At its free end the brush roller of a robot vacuum cleaner turns in a bearing that comes out with the roller. This piece holds the bearing and stands still in the chassis. Datum: its face toward the roller, on the roller's axis; mm outward.
- Bush: bronze, 3 x 8 x 4, flush with the datum face.
- Roller pin: steel, diameter 3, with a groove of diameter 2.4 from 4.36 to 5.84.
- Chassis slot: 12.5 wide from 5 outward, open downward, roof 6.1 above the axis. The brush guard closes it 6 below the axis, and has a stop 8.3 out.
- The pin turns at 1,200 rpm; up to 8 N on the bearing in a jam.
- Must stay on the pin when the roller is lifted out, yet pull off by hand with 5 to 10 N, so that hair can be cleared.
- 100,000 a year.

A square block answers the slot: 12 mm across and 8 mm long, it can't turn with the pin and drops in from below. The bush is pressed into a 7.92 mm bore, 4 mm deep. In a jam it sees 8 / (3 x 4) = 0.7 MPa.

Holding on to the pin is the finer task. Behind the bush, two spring fingers reach across the bore into the pin's groove. They overlap the pin by 0.25 mm, but stay 0.05 mm off the groove's floor and 0.24 mm off its sides, so nothing rubs while the roller runs in place.

Acetal suits fingers that bend often. Each is 0.8 mm thick and 1 mm wide, with about 3.2 mm from its root to the pin. Bending it 0.25 mm takes 2.6 N. On 45 degree slopes, with friction, two fingers let go at 2 x 2.6 x 1.5 = 8 N. The strain is near 3 %.

The bore behind the bush is open at the outer end, so a core can form the fingers' outer faces from there. Their faces toward the bush are formed from the other end, by the core of the bush's bore, and the two cores meet beside the fingers.

CAD program (CadQuery, mm):

```python
"""Roller cap. Behind its bush, two spring fingers lie in the pin's groove without touching it; a pull of 8 N takes it off."""

import math
import cadquery as cq

DRAFT = 0.6
BUSH_PRESS = 0.08
CAP_BUSH = (3, 8, 4)
CAP_CATCH = 0.25
CAP_X = (78, 86)
CAP_SIZE = 12

CATCH_Z = (CAP_BUSH[2] + 0.6, CAP_BUSH[2] + 1.6)

length, inner, (low, high) = CAP_X[1] - CAP_X[0], CAP_BUSH[0] / 2 - CAP_CATCH, CATCH_Z
finger = (
    cq.Workplane("XZ", origin=(0, 1.2, 0))
    .polyline([(inner + 0.25, low), (inner + 0.8, low), (inner + 0.8, high), (inner + 0.4, high), (inner, high - 0.4), (inner, low + 0.25)])
    .close()
    .extrude(4 + 1.2)
)

bush_radius = (CAP_BUSH[1] - BUSH_PRESS) / 2
bore_radius = (CAP_BUSH[1] - 0.8) / 2
bore_end = bore_radius + (length - CAP_BUSH[2]) * math.tan(math.radians(DRAFT))
bore = (
    cq.Workplane("XZ")
    .polyline([(0, 0), (bush_radius, 0), (bush_radius, CAP_BUSH[2]), (bore_radius, CAP_BUSH[2]), (bore_end, length), (0, length)])
    .close()
    .revolve(360, (0, 0, 0), (0, 1, 0))
)

cap = (
    cq.Workplane("XY")
    .placeSketch(cq.Sketch().rect(CAP_SIZE, CAP_SIZE).vertices().fillet(1.5))
    .extrude(length, taper=DRAFT)
    .cut(bore)
    .union(finger)
    .union(finger.rotate((0, 0, 0), (0, 0, 1), 180))
)

result = cap
```
